Four equal posts carry the electronics deck of a small mobile robot above its base plate. 400 are needed a year.
- Datum: the base plate's top face, on the post's axis. The deck's underside is at 122 mm and must lie level.
- The base plate is 3 mm thick and the deck 2 mm. Each has one 5.5 mm hole on the post's axis, for an M5 x 12 screw.
- Load on one post: 80 N down, and 33 N sideways at the deck when someone strikes the emergency stop.
- Dry indoor use. The post is hidden behind covers.

With one screw at each end, the post needs a broad, square end face more than it needs strength. A standard 20 x 20 mm slotted profile in 6063-T6 gives that, and its 4.2 mm core is ready to tap M5. The work is a saw cut to 122 mm and two threads.

Sideways, a post held at both ends sees 33 x 122 / 2 = 2,000 N mm. Across the 10 mm from axis to edge, that asks 200 N of the screw, far below an M5's clamping force, so the joint doesn't open.

The threads are 14 mm deep. The screws reach 9 mm in through the base and 10 mm through the deck, so they never bottom. Both ends are alike, and the post can't be fitted upside down.

The part in CadQuery (millimetres):

```python
"""Lower column."""

import cadquery as cq

CHASSIS_T = 3
CHASSIS_Z = 27
FLOOR_Z = CHASSIS_Z + CHASSIS_T
DECK_Z = 152
COLUMN, COLUMN_SLOT, COLUMN_CORE, COLUMN_TAP, COLUMN_THREAD = 20, 6, 4.2, 5, 14  # 20 x 20 profile, slot 6, its core tapped M5
LOWER_COLUMN_L = DECK_Z - FLOOR_Z


def column_outline():
    """One side of the slotted profile, turned four times."""
    half, slot = COLUMN / 2, COLUMN_SLOT / 2
    side = [(half, 0.5 - half), (half, -slot), (8.2, -slot), (8.2, -5.5), (6.7, -5.5), (4, -2.8), (4, 2.8), (6.7, 5.5), (8.2, 5.5), (8.2, slot), (half, slot), (half, half - 0.5)]
    return [p for c, s in ((1, 0), (0, 1), (-1, 0), (0, -1)) for p in [(c * x - s * y, s * x + c * y) for x, y in side]]


length = LOWER_COLUMN_L
top_thread = COLUMN_TAP

profile = (
    cq.Workplane("XY")
    .polyline(column_outline())
    .close()
    .circle(COLUMN_CORE / 2)
    .extrude(length)
)
for d, z in ((COLUMN_TAP, 0), (top_thread, length - COLUMN_THREAD)):
    profile = profile.cut(cq.Workplane("XY", origin=(0, 0, z)).circle(d / 2).extrude(COLUMN_THREAD))

result = profile
```
